- Guides a sprung feeler with which a fitter finds a robot joint's zero.
- Datum: the seat face on the joint's casting, up being outward.
- Casting: thread M8, at least 11 mm deep, on a flat at least 24 mm across.
- Feeler: Ø3, from 29 below the seat to 13 above. It must move freely but not tilt, and drops at least 3.6 mm under the probe: 2 to the face of the next link and the rest to the bottom of a notch in it.
- A spring Ø4.6 round the feeler stands on a floor 2 above the seat. A clip Ø6 under the cartridge, 10.5 below the seat, holds the feeler in.
- Measuring probe: its tip fits a Ø8 seat, enters from above and presses the feeler.
- Weld spatter, damp and years without use.
- 5,400 a year.

The reading is only as good as the feeler's guide. I ream it to 3.03 mm through the floor and the whole stud: 12.5 mm long, four times the feeler's diameter, so it can't tilt much.

Everything but the two spanner holes lies on one axis, so the part is turned from bar, and a driven drill in the same lathe makes those two. Stainless 303 cuts freely at 5,400 a year and doesn't rust onto the feeler between services.

The stud is M8 and 10.5 mm long, with a relief under the head so that the head seats flat. The head is 22 mm across and 14 high. An 8 mm seat, 12 deep, takes the probe and leaves a 2 mm floor for the spring. Two 3 mm holes on a 15 mm circle take a pin spanner; they leave 2 mm of metal toward the probe seat, and the outside needs no flats.

Left open, the 8 mm seat would let weld spatter and water fall in and jam the feeler. So each cartridge is delivered with a silicone rubber cap over its head, 8 deep and 21 mm inside: the 22 mm head stretches it by 1 mm, and it grips. The feeler ends 1 mm below the rim, so the flat cap doesn't press it. The fitter pulls the cap off to put the probe in, and pushes it back on afterwards.

The model, in build123d:

```python
"""Gauge cartridge."""

import math
from collections import namedtuple
from build123d import *

X = Vector(1, 0, 0)
Z = Vector(0, 0, 1)
ORIGIN = Vector(0, 0, 0)
CUT = Mode.SUBTRACT
LEAD_IN = 0.8
SPIGOT_PLAY = 0.03
PITCH = {3: 0.5, 4: 0.7, 5: 0.8, 6: 1, 8: 1.25, 10: 1.5, 12: 1.75, 16: 2}
Holes = namedtuple("Holes", "points out d depth kind pitch", defaults=(None,))  # kind: through, blind, flat, ream, dowel, bush, tap, tap through
Pocket = namedtuple("Pocket", "at out w h r rise mouth", defaults=(0,))  # mouth: how far above the floor a bore has its lead-in


def frame(at, out):
    """The plane at a point, looking along out; its y is up unless it lies level."""
    return Plane(at, x_dir=X if abs(out.Z) > 0.99 else Z.cross(out), z_dir=out)


def polar(r, angle):
    return r * math.cos(math.radians(angle)), r * math.sin(math.radians(angle))


def circle(at, out, d, angles):
    """Points on a bolt circle; a count gives even steps, the first point half a step from x."""
    angles = [(k + 0.5) * 360 / angles for k in range(angles)] if isinstance(angles, int) else angles
    return [frame(Vector(at), out).from_local_coords(polar(d / 2, a)) for a in angles]


def figure(plane, corners, grow=0):
    """A closed outline of (u, v) or (u, v, corner radius)."""
    with BuildSketch(plane) as sketch:
        turning = sum(a[0] * b[1] - a[1] * b[0] for a, b in zip(corners, [*corners[1:], corners[0]]))
        Polygon(*[c[:2] for c in (corners if turning > 0 else corners[::-1])], align=None)
        for u, v, r in (c for c in corners if len(c) > 2):
            fillet(sketch.vertices().sort_by_distance((u, v, 0))[0], r)
        if grow:
            offset(amount=grow)
    return sketch.sketch


def slab(at, out, w, h, r, amount, taper=0, mode=Mode.ADD):
    with BuildSketch(frame(Vector(at), out)) as sketch:
        if 2 * r >= max(w, h):
            Circle(r)
        elif r:
            RectangleRounded(w, h, r)
        else:
            Rectangle(w, h)
    return extrude(sketch.sketch, amount, taper=taper, mode=mode)


def turned(profile, at=ORIGIN, out=Z, mode=Mode.ADD):
    """Revolves (radius, height) or (radius, height, corner radius) about out."""
    plane = frame(Vector(at), out)
    return revolve(figure(Plane(plane.origin, x_dir=plane.x_dir, z_dir=-plane.y_dir), profile), Axis(plane.origin, out), mode=mode)


def tap_drill(d, pitch=None):
    return round(d - (pitch or PITCH[d]) + 0.01, 1)


def hole_shape(holes):
    _, out, d, depth, kind, pitch = holes
    reamed, point_angle = kind in ("dowel", "bush"), 118 if kind == "bush" else 140
    mouth = [(d / 2 + LEAD_IN / 2, 0), (d / 2, -LEAD_IN / 2)] if reamed else [(d / 2, 0)]
    floor = [(0, -depth)]
    if reamed or kind in ("tap", "blind"):
        r, past = (tap_drill(d, pitch) / 2, 2 * (pitch or PITCH[d])) if kind == "tap" else (round(d - 0.3, 1) / 2, 1) if reamed else (d / 2, 0)
        floor = [*([(r, -depth), (r, -depth - past)] if past else []), (0, -depth - past - r / math.tan(math.radians(point_angle / 2)))]
    return turned([(0, 0), *mouth, (d / 2, -depth), *floor], ORIGIN, out, Mode.PRIVATE)


def pocket_shape(f):
    if not f.mouth:
        return slab(*f[:6], mode=Mode.PRIVATE)
    rim = [(f.r + LEAD_IN, z) for z in sorted({f.mouth, f.rise})]
    return turned([(0, 0), (f.r, 0), (f.r, f.mouth - LEAD_IN), *rim, (0, f.rise)], f.at, f.out, Mode.PRIVATE)


def machine(features):
    """Cuts a piece's faces and seats, then its holes."""
    pockets = [pocket_shape(f) for f in features.values() if isinstance(f, Pocket)]
    groups = [(f.points, hole_shape(f)) for f in features.values() if isinstance(f, Holes)]
    for tools in (pockets, [Pos(Vector(p)) * hole for points, hole in groups for p in points]):
        if tools:
            add(tools, mode=CUT)


GAUGE_STUD_L = 10.5
GAUGE_HEAD = 14  # a silicone rubber cap grips its upper 8 and shuts the probe seat
GAUGE_FLOOR = 2
FEELER_D = 3
GAUGE_STUD = [(3, -GAUGE_STUD_L), (4, 1 - GAUGE_STUD_L), (4, -2.5), (3, -2.5), (3, 0)]
GAUGE_PROFILE = [(0, -GAUGE_STUD_L), *GAUGE_STUD, (11, 0), (11, GAUGE_HEAD - 1), (10, GAUGE_HEAD), (0, GAUGE_HEAD)]
GAUGE = {
    "probe seat": Holes([Z * GAUGE_HEAD], Z, 8, GAUGE_HEAD - GAUGE_FLOOR, "flat"),
    "feeler guide": Holes([Z * GAUGE_FLOOR], Z, FEELER_D + SPIGOT_PLAY, GAUGE_FLOOR + GAUGE_STUD_L, "ream"),
    "spanner holes": Holes(circle(Z * GAUGE_HEAD, Z, 15, 2), Z, 3, 4, "blind"),
}
profile = GAUGE_PROFILE
features = GAUGE

with BuildPart() as p:
    turned(profile)
    machine(features or {})

result = p.part
```
